Design the oil-tight housing where a level motor shaft meets an upright reducer through a 2:1 bevel pair, at the foot of a handling arm. Take the crossing point of the two axes as datum. The reducer's flange lies on top at z 68: it has a 220 mm pilot 8 mm long, and 24 M8 screws on 272 that reach 18 mm below it. The bevel wheel below is 164 mm across. Its pinion, 87 mm across, sits on the motor's shaft and goes in with it, through the bearing's seat. The motor, about 45 kg, hangs on a face at x 255 by a 180 mm pilot 5 mm long and four M12 on 215. Its shaft needs a 90 × 23 mm ball bearing at x 112 to 135. Motor torque is 56 N m at most. The surrounding wall leaves a radius of 157 mm about the upright axis, and 108 mm to one side of the shaft and 115 above it; the floor plate lies 125 below it. Oil must be filled and drained in place; 150 are needed a year.

Two bores at right angles with a gear room at their crossing make a pot with a neck. It is sand cast in ductile iron, and bored for the reducer and the motor so that the bevel gears meet squarely.

The pot is 196 mm wide inside, which clears the 164 mm wheel by 16 all round. Its floor is 15 mm thick. The top flange is 296 across, inside the 314 that the wall leaves, and takes the M8 screws in 20 mm of thread. The two M8 holes over the neck are shallower: drilled like the others, their points would end 0.8 mm from the bearing's seat. These two are drilled only 21.5 mm deep and threaded to 19 with a bottoming tap; the screws reach 18, and 2.9 mm of iron is left. The neck swells from the pot to a flange 204 mm square, which stays inside the 108 mm limit.

The bearing's seat lies in the neck and is bored from the motor's side, in line with the motor's pilot. Each pilot has a counterbore 2.3 mm deep for a 3 mm O-ring. An M20 plug in a boss on the side fills the housing, and an M10 thread in the pot's floor drains the pot. The plug's seal would weep on a cast face, so the boss is spot-faced, 38 mm across and 1 mm deep. The neck does not drain into the pot: behind the bearing it reaches down to z -70, 19 mm below the pot's floor, and oil that seeps past the bearing would stay there. So it has an M10 drain of its own, through the neck's underside at x 222.

CAD program (build123d, mm):

```python
"""Bevel housing."""

import math
from collections import namedtuple
from functools import cache
from build123d import *

STOCK = 3  # machining stock on castings
SNUG = 0.012
LEAD = 0.6  # the chamfer that leads into a bore or onto a spigot
O_RING_SEAT = 2.3
PITCH = {3: 0.5, 4: 0.7, 5: 0.8, 6: 1, 8: 1.25, 10: 1.5, 12: 1.75, 16: 2, 20: 2.5, 24: 3}
CLEAR = {3: 3.4, 4: 4.5, 5: 5.5, 6: 6.6, 8: 9, 10: 11, 12: 13.5, 16: 17.5, 20: 22, 24: 26}
SUNK_HEAD = 2.24  # of a countersunk screw, in diameters
Bearing = namedtuple("Bearing", "name bore d width grams")
Bolts = namedtuple("Bolts", "count pcd size")
Reducer = namedtuple("Reducer", "ratio rated d pilot body carrier length flange_at flange_t case_bolts out_bolts grams")
Motor = namedtuple("Motor", "across rib core flange_t pcd screw pilot length cap stator rotor stack winding room tail front rear shaft_d shaft_out nm kw")
DRIVE_1_UP = 125
DRUM_D = 292
DRUM_TOP = 315
DRUM_HIGH = 110
MOTOR_1_OUT = 255  # the motor's flange from the upright axis
REDUCER_1 = Reducer(35, 2500, 288, 220, 220, 150, 105, 8, 12, Bolts(24, 272, 8), Bolts(14, 96, 12), 27000)
SHOULDER_MOTOR = Motor(204, 116, 194, 20, 215, 12, 180, 448, 28, 165, 100, 220, 28, 176, 112, Bearing("ball bearing 6309-2RS", 45, 100, 25, 830), Bearing("ball bearing 6207-2RS", 35, 72, 17, 290), 38, 62, 48, 10)
BASE_MOTOR = SHOULDER_MOTOR._replace(length=328, stack=110, shaft_d=35, shaft_out=MOTOR_1_OUT - 60, nm=28, kw=6)
ADD = Mode.ADD
CUT = Mode.SUBTRACT
X, Y, Z = Vector(1, 0, 0), Vector(0, 1, 0), Vector(0, 0, 1)


def facing(way, x=0, y=0, z=0):
    """The plane through a point that looks this way. Its x is X, or Y if it looks along X."""
    return Plane((x, y, z), x_dir=Y if abs(way.X) > 0.5 else X, z_dir=way)


def polar(r, angle):
    return r * math.cos(math.radians(angle)), r * math.sin(math.radians(angle))


def circle_of(bolts, start=None, without=()):
    """The places of a bolt circle; it starts half a step off the x axis."""
    step = 360 / bolts.count
    return [polar(bolts.pcd / 2, (step / 2 if start is None else start) + k * step) for k in range(bolts.count) if k not in without]


def outline(points, radius=0):
    """A face through the points; a third number, or else radius, rounds that corner, as far as its sides allow."""
    corners, count = [Vector(p[0], p[1]) for p in points], len(points)
    ways = [(corners[(k + 1) % count] - c).normalized() for k, c in enumerate(corners)]
    halves = [math.acos(max(-1, min(1, ways[k - 1].dot(ways[k])))) / 2 for k in range(count)]
    wanted = [(p[2] if len(p) > 2 else radius) * math.tan(h) for p, h in zip(points, halves)]
    share = [min(1, 0.98 * (corners[(k + 1) % count] - c).length / (wanted[k] + wanted[(k + 1) % count] + 1e-9)) for k, c in enumerate(corners)]
    backs = [w * min(share[k - 1], share[k]) for k, w in enumerate(wanted)]
    edges = []
    for k, c in enumerate(corners):
        start, end, after = c - ways[k - 1] * backs[k], c + ways[k] * backs[k], (k + 1) % count
        if backs[k] > 1e-6:
            edges.append(Edge.make_tangent_arc(start, ways[k - 1], end))
        edges.append(Edge.make_line(end, corners[after] - ways[k] * backs[after]))
    face = Face(Wire(edges))
    return face if face.normal_at().Z > 0 else -face


def slab(plane, shape, z0, z1, mode=ADD, radius=0):
    """An outline or a sketch on a plane, extruded from z0 to z1."""
    face = outline(shape, radius) if isinstance(shape, list) else shape
    extrude(plane.offset(z0) * face, z1 - z0, dir=plane.z_dir, mode=mode)


def disc(plane, d, z0, z1, mode=ADD, at=((0, 0),)):
    with Locations(*(plane.location * Pos(x, y, (z0 + z1) / 2) for x, y in at)):
        Cylinder(d / 2, abs(z1 - z0), mode=mode)


def turned(profile, plane=Plane.XY, mode=ADD):
    """Points (diameter, z), revolved about the plane's normal; a third number rounds that corner."""
    half = outline([(p[0] / 2, *p[1:]) for p in profile])
    revolve(plane * (Plane.XZ * half), Axis(plane.origin, plane.z_dir), mode=mode)


Seat = namedtuple("Seat", "plane d depth inner over boss", defaults=(0, 0, STOCK + 1, 0))  # a face, recess or bore; its floor ends at `inner`, or at a `boss`
Holes = namedtuple("Holes", "plane at d depth kind", defaults=("plain",))  # plain, through, flat, countersunk (d is the screw's), reamed (short of the point), pinned (to the point), tapped, bottomed (with a bottoming tap), gland (pitch 1.5), tooling
Lead = namedtuple("Lead", "plane d spigot", defaults=(False,))  # the chamfer at the mouth of a bore, or on the end of a spigot


def tapped(plane, at, size, depth, through=False):
    return Holes(plane, at, size, depth + 2 * PITCH[size] * through, "tapped")


def o_ring_d(pilot):
    return pilot + 8


def o_ring_seat(plane, pilot):
    return [Seat(plane, o_ring_d(pilot), O_RING_SEAT, pilot - 10), Lead(plane.offset(-O_RING_SEAT), pilot)]


def pilot_depth(holes):
    return holes.depth + (2 if holes.kind == "bottomed" else 3) * PITCH[holes.d]


def cutters(feature):
    """What a feature takes away."""
    if isinstance(feature, Seat):
        top, high = feature.plane.offset(-feature.depth), feature.depth + feature.over
        cut = Solid.make_cylinder(feature.d / 2, high, top)
        return [cut.cut(Solid.make_cylinder(feature.boss / 2, high, top)) if feature.boss else cut]
    if isinstance(feature, Lead):
        r, out = feature.d / 2, -1 if feature.spigot else 1
        edge = outline([(r + out * (LEAD + 0.2), 0.2), (r - out * 0.2, 0.2), (r - out * 0.2, -LEAD - 0.2)])
        return [Solid.revolve(Plane.XZ * edge, 360, Axis.Z).moved(feature.plane.location)]
    r, depth = feature.d / 2, feature.depth
    profile = [(0, 1), (r, 1), (r, -depth), (0, -depth)]
    if feature.kind in ("tapped", "bottomed"):
        core, end = r - PITCH[feature.d] / 2, pilot_depth(feature)
        profile[3:] = [(core, -depth), (core, -end), (0, -end - 0.6 * core)]
    elif feature.kind == "reamed":
        profile[3:] = [(r - 0.15, -depth), (r - 0.15, -depth - 0.6), (0, -depth - 0.6 - 0.6 * r)]
    elif feature.kind == "pinned":
        profile[3:] = [(r - 0.15, -depth), (0, -depth - 0.6 * (r - 0.15))]
    elif feature.kind == "plain":
        profile[3] = (0, -depth - 0.6 * r)
    elif feature.kind == "countersunk":
        head, r = SUNK_HEAD * r, CLEAR[feature.d] / 2
        profile[1:3] = [(head + 1, 1), (r, r - head), (r, -depth)]
    hole = Solid.revolve(Plane.XZ * outline(profile), 360, Axis.Z)
    return [hole.moved(feature.plane.location * Pos(x, y)) for x, y in feature.at]


def machine(features):
    """Cuts the seats and their chamfers one by one, then the counterbores, then the holes."""
    for feature in features:
        if not isinstance(feature, Holes):
            add(cutters(feature), mode=CUT, clean=False)
    for sunk in (True, False):
        if holes := [cutter for f in features if isinstance(f, Holes) and sunk == (f.kind in ("flat", "plain")) for cutter in cutters(f)]:
            add(holes, mode=CUT, clean=False)


BEVEL_FACE = DRUM_TOP - DRUM_HIGH - REDUCER_1.flange_t - DRIVE_1_UP  # the bevel housing's top, above the motor's axis
SUPPORT_BEARING = Bearing("ball bearing 6308-2RS", 40, 90, 23, 630)
SUPPORT_AT = 112
PLUG_PLANE = Plane((*polar(124, -140), 2), z_dir=(*polar(1, -140), 0))
DRAIN_PLANE = facing(-Z, z=-66)
NECK_DRAIN_PLANE = facing(-Z, 222, z=-86)  # under the neck's lowest room, which the bearing shuts off from the pot


def motor_screws(motor):
    return circle_of(Bolts(4, motor.pcd, motor.screw))


@cache
def bevel_housing_casting():
    along = facing(X)
    with BuildPart() as housing:
        turned([(0, -66), (150, -66, 20), (232, 0, 30), (240, BEVEL_FACE - 32, 8), (DRUM_D + 4, BEVEL_FACE - 30, 6), (DRUM_D + 4, BEVEL_FACE + STOCK), (0, BEVEL_FACE + STOCK)])
        loft([along.offset(x) * outline([(-w, -h), (w, -h), (w, top), (-w, top)], r) for x, w, h, top, r in
              ((40, 62, 62, 58, 40), (150, 68, 66, 62, 36), (185, 84, 80, 84, 30), (MOTOR_1_OUT - 16, 88, 88, 88, 28))], ruled=True)
        slab(along, [(-102, -102), (102, -102), (102, 102), (-102, 102)], MOTOR_1_OUT - 22, MOTOR_1_OUT + STOCK, radius=14)
        disc(PLUG_PLANE, 58, -50, 1)  # boss of the oil plug, 1 proud for its spot-face
        turned([(0, -51), (136, -51, 12), (196, 4, 20), (196, BEVEL_FACE + 10), (0, BEVEL_FACE + 10)], mode=CUT)
        turned([(0, 50), (84, 50), (84, SUPPORT_AT + 32), (104, SUPPORT_AT + 42), (104, 190), (140, 215), (140, MOTOR_1_OUT + 10), (0, MOTOR_1_OUT + 10)], along, CUT)
    return housing.part


def bevel_housing_features():
    top, end = facing(Z, z=BEVEL_FACE), facing(X, MOTOR_1_OUT)
    return [
        Seat(top, DRUM_D + 8, 0, 190),
        Seat(top, REDUCER_1.body, REDUCER_1.flange_at + 1, 190),
        *o_ring_seat(top, REDUCER_1.body),
        tapped(top, circle_of(REDUCER_1.case_bolts, without=(0, 23)), 8, 20),
        Holes(top, circle_of(REDUCER_1.case_bolts, without=range(1, 23)), 8, 19, "bottomed"),  # the two over the bearing's seat
        Seat(end, 290, 0, 130),
        Seat(end, BASE_MOTOR.pilot, 6, 130),
        *o_ring_seat(end, BASE_MOTOR.pilot),
        Seat(facing(X, SUPPORT_AT + 34), SUPPORT_BEARING.d - SNUG, 90, over=10),
        tapped(end, motor_screws(BASE_MOTOR), 12, 22, through=True),
        Seat(PLUG_PLANE, 38),  # the spot-face on which the oil plug seals
        Holes(PLUG_PLANE, [(0, 0)], 20, 34, "gland"),
        tapped(DRAIN_PLANE, [(0, 0)], 10, 15, through=True),
        tapped(NECK_DRAIN_PLANE, [(0, 0)], 10, 16, through=True),
    ]


blank = bevel_housing_casting()
features = bevel_housing_features()

with BuildPart() as piece:
    add(blank, clean=False)
    machine(features)

result = piece.part
```
